This part is the lid of a flat resistor case, 3,000 a year. Take the centre of the case's underside as datum, with the leads toward −x.

- Lower shell: floor top at z = 1, with 1 mm inside bends at the side walls; walls 66 mm apart inside, 10.5 mm high. Walls have 2.9 mm rivet holes at x = 91.3, z = 5.75, and inward dimples, 4.2 mm wide at the root and 0.6 mm high, at x = −91.3, z = 5.75.
- Its two ears: outer faces at x = −96.3, centred on y = ±27.5, with 2.6 mm holes at z = 5.75. Rivets are 2.4 mm, set from outside.
- Spacers reach z = 10.5 under M5 screws at (−86, 28.75) and (86, −28.75), 7 kN each.
- Two lead bushes pass out at −x: necks 6.5 mm wide, round on top, axes at y = ±16.5, z = 4.9. The leads are already fitted, with long free ends.
- A spring pushes up with 60 N, and each bush may pull outward with 78 N.

Stay within 220 mm length and z = 13.

The lid has to drop over a finished element, so everything that passes its walls must enter from below. The bush slots are 7.1 mm wide and open at the lower edge, and no lead needs threading. Notches at the ends of the side flanges slip over the dimples in the same way.

I punch and fold it from 1 mm galvanised DX51D, as a tray of 195 × 65.6 mm that leaves 0.2 mm to each side wall. The end flanges stop 0.3 mm above the floor. The side flanges stop 0.7 mm above it, beside the lower shell's bends. Slits of 1 mm free the corners for folding.

Rivet holes are 2.6 mm in the side flanges, which lie inside, and 2.9 mm in the end wall, which lies under the heads. The 5.8 mm screw holes run 0.85 mm into the side bends, so they are drilled after folding.

The part in build123d (millimetres):

```python
"""Cover. Its face lies at z = 0, the flanges point down."""

from build123d import *

LENGTH, WIDTH, HEIGHT = 195, 68, 11.5
SHEET, BEND_R, CORNER_R = 1, 1, 1.5
RELIEF = 1  # the cover's corner gaps are slits that a punch can cut
FOLD = BEND_R + SHEET
SHELL_GAP = 0.2
COVER_W = WIDTH - 2 * (SHEET + SHELL_GAP)
END_FLANGE_H = 10.2
SIDE_FLANGE_H = 9.8
FIX_D, FIX_ALONG, FIX_ACROSS = 5.8, 172, 57.5  # ISO 273 coarse holes for two M5 screws, which also earth the case
FIX_HOLES = [(-FIX_ALONG / 2, FIX_ACROSS / 2), (FIX_ALONG / 2, -FIX_ACROSS / 2)]
LOCK_X, LOCK_Z = 91.3, HEIGHT / 2  # in the walls: rivets at the far end, locating dimples at the lead end
SEAT_D = 4  # notches in the cover that take the dimples
EAR_Y = 27.5
RIVET_HOLE, RIVET_CLEARANCE_HOLE = 2.6, 2.9  # in the inner sheet, and under the head
LINER_T, FACE_T, CARD_T = 0.5, 0.3, 1
LEAD_D = 4
LEAD_Y = 16.5
WIRE_D = 0.1
SLOT_W = 7.1
LOW_FACE_Z = SHEET + LINER_T
CARD_Z = LOW_FACE_Z + FACE_T + WIRE_D
TAG_Z = CARD_Z + CARD_T
LEAD_Z = TAG_Z + LEAD_D / 2
UP = (Align.CENTER, Align.MIN)


def channel(width, height):
    """Section of a folded U, the outside of its web on the x axis."""
    with BuildSketch() as section:
        Rectangle(width, height, align=UP)
        fillet(section.vertices().group_by(Axis.Y)[0], FOLD)
        with Locations((0, SHEET)):
            Rectangle(width - 2 * SHEET, height, align=UP, mode=Mode.SUBTRACT)
        fillet(section.vertices().group_by(Axis.Y)[1], BEND_R)
    return section.sketch


def arch(width, foot_z):
    """Round above the lead's axis, straight down to its foot below it."""
    with BuildSketch() as section:
        Circle(width / 2)
        split(bisect_by=Plane.XZ, keep=Keep.BOTTOM)
        Rectangle(width, LEAD_Z - foot_z, align=(Align.CENTER, Align.MAX))
    return section.sketch


with BuildPart() as cover:
    with BuildSketch(Plane.XZ):
        add(channel(LENGTH, END_FLANGE_H), rotation=180)
    extrude(amount=COVER_W / 2, both=True)
    fillet(cover.edges().filter_by(Axis.X).group_by(Axis.Z)[0], CORNER_R)
    with GridLocations(0, COVER_W, 1, 2):
        Box(LENGTH - 2 * FOLD, 2 * FOLD, HEIGHT, mode=Mode.SUBTRACT)
    with BuildSketch(Plane.YZ):
        add(channel(COVER_W, SIDE_FLANGE_H), rotation=180)
    extrude(amount=LENGTH / 2 - FOLD - RELIEF, both=True)
    with Locations(*FIX_HOLES):
        Hole(FIX_D / 2)
    with Locations(Location((LOCK_X, 0, LOCK_Z - HEIGHT), (90, 0, 0))):
        Hole(RIVET_HOLE / 2)
    with BuildSketch(Plane.XZ):  # seats for the dimples
        with Locations((SEAT_D / 2 - LOCK_X, SEAT_D / 2 + LOCK_Z - HEIGHT)):
            Rectangle(SEAT_D / 2 + LENGTH / 2 - FOLD - LOCK_X, HEIGHT, align=Align.MAX)
        fillet(vertices().sort_by(Axis((0, 0, 0), (1, 1, 0)))[-1], SEAT_D / 2)
    extrude(amount=WIDTH / 2, both=True, mode=Mode.SUBTRACT)
    with BuildSketch(Plane.YZ.offset(-LENGTH / 2)):  # slots for the bushes, holes for the rivets
        with Locations((-LEAD_Y, LEAD_Z - HEIGHT), (LEAD_Y, LEAD_Z - HEIGHT)):
            add(arch(SLOT_W, SHEET))
        with Locations((-EAR_Y, LOCK_Z - HEIGHT), (EAR_Y, LOCK_Z - HEIGHT)):
            Circle(RIVET_CLEARANCE_HOLE / 2)
    extrude(amount=SHEET, mode=Mode.SUBTRACT)

result = cover.part
```
